- Takes drive from a belt pulley through a robot's tilting head to a reducer on the far side. It is pushed in last, from the pulley's side.
- Datum: the wrist centre; positive toward the pulley.
- Reducer: involute socket, module 0.8, 19 teeth, mouth at -45 mm, bottom at -73 mm.
- Bearings, both 17 mm bore: ball at 36.5 to 43.5 mm, needle at 141 to 155 mm. The ball bearing is on the axle before it goes in.
- Lip seal for a 20 mm shaft at 45 to 51 mm.
- A sleeve with a 25.4 mm bore surrounds it from 51 to 141 mm.
- Pulley: bore 17 mm, 155 to 185 mm, 5 mm keyway; belt pull about 730 N at 173 mm.
- 28 Nm peak, both ways, 3,000 rpm. Oil up to the seal, dry beyond.
- 800 a year.

The reducer is already in place when the axle arrives, so the joint has to plug in blind. A 22 mm long spline does that. It is 16.8 mm over its tips, and the ball bearing can therefore pass over it to its 17 mm seat.

The weakest section is the groove where the hob runs out, 13.1 mm in diameter. At 28 Nm the shear stress is 16 × 28,000 / (π × 13.1³) = 63 MPa, which suits 42CrMo4. The belt's pull acts 25 mm from the middle of the needle bearing and puts about 38 MPa of bending on the 17 mm seat, before the keyway's effect.

The axle is turned from drawn bar of 20.6 mm, which stays as drawn from 54 to 141 mm and clears the sleeve by 2.4 mm. A 20 mm land under the lip seal is hardened and ground together with the bearing seats. Circlip grooves at 36.5 and 185 mm hold bearing and pulley, and a 25 mm keyway drives the pulley.

The part in CadQuery (millimetres):

```python
"""A5 axle."""

import math
import cadquery as cq

TIGHT = 0.02
SNUG = 0.012
KEY_W = 5
KEY_SUNK = 3
LONG_KEY_L = 25  # the pulley has the long key
A5_SPLINE = (0.8, 19)
SPLINE_L = 22
SPLINE_PLAY = 0.03
RUN_OUT = 9
SHAFT_CLIPS = {17: (16.2, 1, 1.1, 2.3)}  # DIN 471: groove, thickness, groove's width, ring's width
GEAR_S = 33
PULLEY_S = (131, 161)
SHAFT_END = 155
INNER_S = 36.5
INNER_SEAL_S = 51
NEEDLE_W = 14
PULLEY_W = 24
CHAMFER = 0.5


def polar(r, angle):
    return r * math.cos(math.radians(angle)), r * math.sin(math.radians(angle))


def tube(outer, inner, z0, z1):
    return cq.Workplane("XY", origin=(0, 0, z0)).circle(outer / 2).circle(inner / 2).extrude(z1 - z0)


def clip_groove(d, s, side=1):
    """The groove for a shaft circlip that bears on a face at s, from above or (side -1) from below."""
    groove, _, width, _ = SHAFT_CLIPS[d]
    return tube(d + 1, groove, *sorted((s, s + side * width)))


def run_out(spline, outer, z0):
    """The groove into which the hob runs at the end of a spline."""
    module, teeth = spline
    return tube(outer + 1, 2 * module * (teeth / 2 - 1.3), z0, z0 + RUN_OUT)


def long_keyway(d, s):
    return (
        cq.Workplane("YZ", origin=(d / 2 - KEY_SUNK, 0, s))
        .slot2D(LONG_KEY_L + 0.1 - TIGHT, KEY_W - TIGHT, 90)  # P9
        .extrude(KEY_SUNK + 1)
    )


def over_tips(module, teeth):
    return module * (teeth + 2)


def flank_angle(module, teeth, r, backlash):
    """Half the angle, in degrees, that a 20 degree involute tooth spans at radius r."""
    base, pressure = module * teeth / 2 * math.cos(math.radians(20)), math.radians(20)
    here = math.acos(min(base / r, 1))
    return math.degrees((math.pi * module / 2 - backlash) / (module * teeth) + math.tan(pressure) - pressure - math.tan(here) + here)


def tooth_gap(module, teeth, z0, z1, backlash):
    r = module * teeth / 2
    root = r - 1.25 * module
    radii = (r * math.cos(math.radians(20)), r, r + 1.25 * module)
    angles = [flank_angle(module, teeth, q, backlash) for q in radii]
    low = [polar(q, a) for q, a in zip(radii, angles)]
    high = [polar(q, 360 / teeth - a) for q, a in zip(radii, angles)]
    return (
        cq.Workplane("XY", origin=(0, 0, z0))
        .moveTo(*low[0])
        .threePointArc(low[1], low[2])
        .lineTo(*high[2])
        .threePointArc(high[1], high[0])
        .lineTo(*polar(root, 360 / teeth - angles[0]))
        .lineTo(*polar(root, angles[0]))
        .close()
        .extrude(z1 - z0)
    )


SEAT_R = (17 + SNUG) / 2
LAND_R = 20 / 2
BAR_R = 20.637 / 2
TIP_R = over_tips(*A5_SPLINE) / 2
AXLE_TIP = -72
PULLEY_END = PULLEY_S[1] + PULLEY_W
AXLE_END = PULLEY_END + 3
NEEDLE_S = SHAFT_END - NEEDLE_W

AXLE_PROFILE = [
    (0, AXLE_TIP),
    (TIP_R - CHAMFER, AXLE_TIP),
    (TIP_R, AXLE_TIP + CHAMFER),
    (TIP_R, GEAR_S - 1),
    # the fixed bearing, then the seal's land
    (SEAT_R, GEAR_S - 1),
    (SEAT_R, INNER_S + 7),
    (LAND_R - CHAMFER, INNER_S + 7),
    (LAND_R, INNER_S + 7 + CHAMFER),
    (LAND_R, INNER_SEAL_S + 3),
    (BAR_R, INNER_SEAL_S + 3),
    (BAR_R, NEEDLE_S - CHAMFER),
    (BAR_R - CHAMFER, NEEDLE_S),
    (SEAT_R, NEEDLE_S),
    (SEAT_R, AXLE_END - CHAMFER),
    (SEAT_R - CHAMFER, AXLE_END),
    (0, AXLE_END),
]

shaft = (
    cq.Workplane("XZ")
    .polyline(AXLE_PROFILE)
    .close()
    .revolve(360, (0, 0), (0, 1))
    .cut(clip_groove(17, PULLEY_END))
    .cut(clip_groove(17, INNER_S, -1))
    .cut(run_out(A5_SPLINE, 17, AXLE_TIP + SPLINE_L))
    .cut(long_keyway(17, PULLEY_S[1] + 9))
)

gap = tooth_gap(*A5_SPLINE, AXLE_TIP - 1, AXLE_TIP + SPLINE_L + 1, SPLINE_PLAY)
teeth = A5_SPLINE[1]
for k in range(teeth):
    shaft = shaft.cut(gap.rotate((0, 0, 0), (0, 0, 1), 360 * k / teeth))

result = shaft
```
